Four links hang a mower's cutting deck, 88 kg with its engine, from lifting cranks. Take the 12 mm crank pin as the datum. The deck's bracket, an 8 mm plate, has two holes for M10 bolts, both 52 mm forward, 116 and 153 mm down. The link lies flat beside the crank. With the deck fully up, its top enters a channel that leaves 12.5 mm beside the crank, including about 4 mm for the pin's end and clip, and 23 mm above the pin. Each link takes 650 N downward at a 3 g bump, or 153 N sideways across a slope. When a corner of the deck meets a stump, the worst link takes 950 N rearward and, as the deck tries to pitch, 1,080 N downward. Wet cuttings cover it. The annual quantity is 1,200.

The channel leaves little more than 8 mm for the link's thickness, so it's a flat plate: 6 mm S355, laser cut and powder coated.

The outline is a 30 mm wide band with round ends. It slopes from the pin to a knee just above the upper bolt, then drops straight through both bolts. The 15 mm radius round the pin fits under the channel's top. Holes are 12.2 mm for the pin and 11 mm for the bolts.

The weakest section is at the upper bolt hole. The stump bends it in its plane with 950 x 116 + 1,080 x 52 = 166,000 N mm, or 194 MPa. The sideways load bends the thin direction: 153 x 116 / 114 = 156 MPa. The 1,080 N pull adds 9.5 MPa over the 114 mm² beside the hole. If all came together an edge would see 360 MPa, which S235 wouldn't stand. S355 yields at 355 MPa, so that edge would just begin to give. The link still holds: with the whole section at work, its plastic moduli are 1,170 and 171 mm³, and the loads need 142 + 104 + 9.5 = 256 MPa.

CAD program (CadQuery, mm):

```python
"""Deck hanger."""

import math

import cadquery as cq

CLEAR = {3: 3.4, 4: 4.5, 5: 5.5, 6: 6.6, 8: 9, 10: 11, 16: 17}  # ISO 273 clearance holes
PIN_HOLE = 12.2
HANGER_T, HANGER_R, HANGER_BOLTS = 6, 15, ((52, -116), (52, -153))


knee, foot = (HANGER_BOLTS[0][0], HANGER_BOLTS[0][1] + 10), HANGER_BOLTS[1]
part = cq.Workplane("XY")
for a, b in (((0, 0), knee), (knee, foot)):
    angle = math.degrees(math.atan2(b[1] - a[1], b[0] - a[0]))
    part = part.union(
        cq.Workplane("XY")
        .center((a[0] + b[0]) / 2, (a[1] + b[1]) / 2)
        .slot2D(math.dist(a, b) + 2 * HANGER_R, 2 * HANGER_R, angle)
        .extrude(HANGER_T)
    )

result = (
    part.faces(">Z")
    .workplane(origin=(0, 0, 0))
    .pushPoints([(0, 0)])
    .hole(PIN_HOLE)
    .pushPoints(HANGER_BOLTS)
    .hole(CLEAR[10])
)
```
